Four capacitors, each 10 mm across, hang from a drone's controller board into a metal tub, their centres 11.1 mm apart one way and 13.6 mm the other. We need something between their flat ends and the tub's floor, 1.1 mm below, that carries their heat into the metal and stops them shaking on their solder joints. The floor measures 22.7 by 25.2 mm with a 0.6 mm fillet round its edge, can heights vary slightly, the tub is closed from below by screws, and 5,000 are needed a year.

One pad under all four cans is quicker to lay than four discs and can't be left out under one of them. The cans together cover 11.1 + 10 = 21.1 mm by 13.6 + 10 = 23.6 mm, so that is the pad's size. It leaves 0.8 mm to each wall, which clears the 0.6 mm fillet and gives the squeezed pad room to spread.

The material is silicone sheet filled to conduct heat, 1.5 mm thick. In the 1.1 mm gap it is squeezed by 27%, enough to stay in contact when one can is a little short and soft enough not to load the solder. A flat shape with 2 mm corners is cut from sheet on a steel-rule die. The pad clings to the tub by its own tack while the cover is fitted.

CAD program (CadQuery, mm):

```python
"""Capacitor pad. Beds the cans in the tub: it takes their heat into the tub's metal and keeps them from shaking."""

import cadquery as cq

CAPACITOR_XS = (-12.3, -1.2)
CAPACITOR_Y = 6.8
CAPACITOR_D = 10
PAD_T = 1.5
PAD_CORNER = 2
CAPACITOR_PAD = (CAPACITOR_XS[1] - CAPACITOR_XS[0] + CAPACITOR_D, 2 * CAPACITOR_Y + CAPACITOR_D)
size = CAPACITOR_PAD

pad = (
    cq.Workplane("XY")
    .rect(*size)
    .extrude(PAD_T)
    .edges("|Z")
    .fillet(PAD_CORNER)
)

result = pad
```
